Inside the table unit of an air-driven glove, a pump and two solenoid valves lie in cradles in the bottom shell. One part must hold all three down.

Datum: case centre in plan, heights z from the table, in mm.

- Pump in a rubber sleeve: seat 31 across, axis along y at x = 29, z = 21. The shell forms the lower half.
- Valve coils: 15 wide, centred at x = -5.5 and -43.5, y = -8 to 12, tops at z = 19. A soft pad 3 thick goes on each and should be squeezed to 2.
- Bosses for 2.9 mm tapping screws: x = 51.5, 6.5 and -31.5, all at y = 2, tops at z = 21.
- The squeezed sleeve lifts with 50 N at each of the two screws beside the pump.
- Room: x = ±57, below z = 42.
- Yearly need: 20,000.

The boss tops, the pump's axis and the height wanted over the pads all lie at z = 21. A flat bar on that plane, with a half-round arch over the pump, therefore does the whole job with three screws.

The bar is 14 mm wide and 3 mm thick. The arch has a 15.5 mm inside radius, which closes the sleeve's seat, and a 3 mm wall. Its top reaches z = 39.5.

The worst section is where the ears meet the arch, 4 mm from the screws: 50 x 4 / 21 = 9.5 MPa in bending. ABS stands that, and a 1.5 mm fillet eases each corner. The third screw falls between the two coils, so one hole holds that end.

Injection moulding gives arch, ears and the three 3.3 mm holes in one shot, without slides. The arch's two side faces lean in slightly above the ears as draft.

CAD program (CadQuery, mm):

```python
"""Clamp bar. Holds the pump and both solenoids down. The sleeve pushes back with about 50 N a screw, which bends the ears to 10 MPa."""

import cadquery as cq

CLEAR_D = 3.3
PUMP_X = 29
PUMP_Z = 21
SLEEVE_D = 31
CLAMP_Y, CLAMP_W, CLAMP_T, CLAMP_FILLET = 2, 14, 3, 1.5
CLAMP_SCREWS = [(x, CLAMP_Y) for x in (51.5, 6.5, -31.5)]
SOLENOID_X = (-5.5, -43.5)
COIL_W = 15
CLAMP_Z = PUMP_Z


def clamp_band(inset):
    r = SLEEVE_D / 2 + inset
    return (
        cq.Workplane("XZ", origin=(PUMP_X, CLAMP_Y, PUMP_Z))
        .moveTo(-r, 0)
        .threePointArc((0, r), (r, 0))
        .close()
    )


left, right, top = SOLENOID_X[1] - COIL_W / 2, CLAMP_SCREWS[0][0] + 4, CLAMP_Z + CLAMP_T
band_r = SLEEVE_D / 2 + CLAMP_T

clamp = (
    cq.Workplane("XY", origin=((left + right) / 2, CLAMP_Y, CLAMP_Z))
    .box(right - left, CLAMP_W, CLAMP_T, centered=(True, True, False))
    .edges("|Z")
    .fillet(2)
    .union(clamp_band(CLAMP_T).extrude(CLAMP_W / 2, both=True))
)
clamp = (
    clamp.edges("|Y")
    .edges(
        cq.selectors.BoxSelector(
            (PUMP_X - band_r, CLAMP_Y - 1, top - 0.1),
            (PUMP_X + band_r, CLAMP_Y + 1, top + 0.1),
        )
    )
    .fillet(CLAMP_FILLET)
    .cut(clamp_band(0).extrude(CLAMP_W, both=True))
)

for side in (-1, 1):  # draft on both edges
    edge = CLAMP_Y + side * CLAMP_W / 2
    clamp = clamp.cut(
        cq.Workplane("YZ", origin=(left, 0, 0))
        .polyline([(edge, top), (edge + side, top), (edge + side, CLAMP_Z + 30), (edge - side * 0.5, CLAMP_Z + 30)])
        .close()
        .extrude(right - left)
    )

result = clamp.cut(
    cq.Workplane("XY", origin=(0, 0, top))
    .pushPoints(CLAMP_SCREWS)
    .circle(CLEAR_D / 2)
    .extrude(-CLAMP_T)
)
```
